- Purpose: journal for a belt idler in a pool robot, by which the belt is tensioned. The idler's axis must shift by at least 2.2 mm, in fine steps, and hold its setting without a screw.
- Datum: the side plate's face, outward positive.
- Post on the plate: 14.0 mm across at its root, 13.6 mm at 19.3 mm. From there to 23 mm it has 24 fine teeth, 11.0 to 12.4 mm across; a thinner spigot follows.
- Idler: acetal, from 0.3 to 19.2 mm; bore 19.85 mm at its inner end, 20.25 mm at its outer end. It must not slide off.
- The cover ends 23.3 mm out, once fitted.
- Room: 16 mm round the post's axis beyond the idler.
- Belt force on the idler: 290 N at peak.
- Wet, no grease. Volume: 80,000 a year.

A sleeve whose outside lies 1.25 mm off its bore shifts the idler by 2.5 mm over half a turn. It is moulded in ABS, and the acetal idler runs on it.

The journal grows from 19.6 to 20.0 mm along its length, following the idler's bore with about 0.25 mm of clearance. On the thin side its wall is still 1.45 mm.

The outer end is a hexagon, 22 mm across flats and 3.5 mm high, with matching teeth inside. To set the belt, the fitter draws the piece out of the teeth, turns it with a spanner and pushes it back; each step is 15°. The hexagon also overlaps the idler's end and keeps it on.

At peak the belt turns the sleeve with 290 N × 1.25 mm = 0.36 N m, spread over 24 teeth. The fitted cover leaves 0.3 mm of play, far less than the 3.5 mm of engagement.

The model, in build123d:

```python
"""Eccentric. An idler's journal, which lies toward +x of its post. Drawn out of its teeth, it is turned by its hexagon to tension the belt."""

import math
from build123d import *

DRAFT = 1  # walls, degrees
FINE = 0.6  # bosses, ribs and bores, degrees
SEAT_X = 172.5  # outer face of the side plate
PULLEY_X = 174
PULLEY_W = 17.5
POST_D = 13.6
ECCENTRIC_D = 20
ECCENTRIC_AF = 22
THROW = 1.25
SPLINE_TEETH, SPLINE_H, SPLINE_L, SPIGOT_D = 24, 0.7, 3.5, 10  # at the end of each post
CUT = Mode.SUBTRACT


def lean(depth, angle=DRAFT):
    """What a drafted wall gives way over a depth."""
    return abs(depth) * math.tan(math.radians(angle))


def polar(r, degrees):
    return r * math.cos(math.radians(degrees)), r * math.sin(math.radians(degrees))


def outline(corners, inset=0, z=0):
    """A closed wire through corners (x, y, radius), anticlockwise, moved inward by inset."""
    points, runs = [Vector(x, y, z) for x, y, _ in corners], []
    for k, (here, (_, _, r)) in enumerate(zip(points, corners)):
        come, go = (here - points[k - 1]).normalized(), (points[(k + 1) % len(points)] - here).normalized()
        turn = math.atan2(come.cross(go).Z, come.dot(go))
        inward = Vector(0, 0, 1).cross(come + go).normalized()
        here, side = here + inward * (inset / math.cos(turn / 2)), math.copysign(1, turn)
        r = r and max(r - side * inset, 0.4)
        reach = r * math.tan(abs(turn) / 2)
        runs.append((here - come * reach, here + inward * (side * r * (1 / math.cos(turn / 2) - 1)), here + go * reach))
    edges = []
    for k, (start, crown, end) in enumerate(runs):
        if (end - start).length > 1e-6:
            edges.append(Edge.make_three_point_arc(start, crown, end))
        edges.append(Edge.make_line(end, runs[(k + 1) % len(runs)][0]))
    return Wire(edges)


def layered(*levels):
    """A solid through outlines (corners, z, inset), straight from each to the next."""
    rims = [outline(corners, inset, z) for corners, z, inset in levels]
    faces = [Face(rims[0]), Face(rims[-1])]
    for low, high in zip(rims, rims[1:]):
        for a, b in zip(low.edges(), high.edges()):
            flat = a.geom_type == GeomType.LINE and (a % 0).cross(b % 0).length < 1e-9
            faces.append(Face(Wire.make_polygon([a @ 0, a @ 1, b @ 1, b @ 0])) if flat else Shell.make_loft([Wire([a]), Wire([b])], ruled=True).face())
    return Solid(Shell(faces))


def drafted(corners, start, end, inset=0, angle=DRAFT):
    """An outline drawn from start to end along z; it narrows on the way, or widens if the angle is negative."""
    return layered((corners, start, inset), (corners, end, inset + lean(end - start, angle)))


def peg(d, tip, root, angle=FINE):
    """A boss, or the core pin of a hole: d at its tip, wider at its root."""
    way = Plane((0, 0, tip), z_dir=(0, 0, root - tip), x_dir=(1, 0, 0))
    return Solid.make_cone(d / 2, d / 2 + lean(root - tip, angle), abs(root - tip), way)


POST_END = PULLEY_X + PULLEY_W + 0.5
SPLINE_END = POST_END + SPLINE_L


def spline(play=0):
    """The fine teeth that hold an eccentric at its setting."""
    return [(*polar(SPIGOT_D / 2 + 0.5 + play + SPLINE_H * (k % 2), 180 * k / SPLINE_TEETH), 0) for k in range(2 * SPLINE_TEETH)]


def hexagon(flats):
    return [(*polar(flats / math.sqrt(3), 60 * k), 0.6) for k in range(6)]


def eccentric_bore():
    return peg(POST_D + 0.2, POST_END, SEAT_X) + drafted(spline(0.15), SPLINE_END, POST_END, angle=-FINE)


with BuildPart() as eccentric:
    with Locations((THROW, 0)):
        add([peg(ECCENTRIC_D - 0.4, SEAT_X, POST_END), drafted(hexagon(ECCENTRIC_AF), POST_END, SPLINE_END)])
    add(eccentric_bore(), mode=CUT)

result = eccentric.part
```
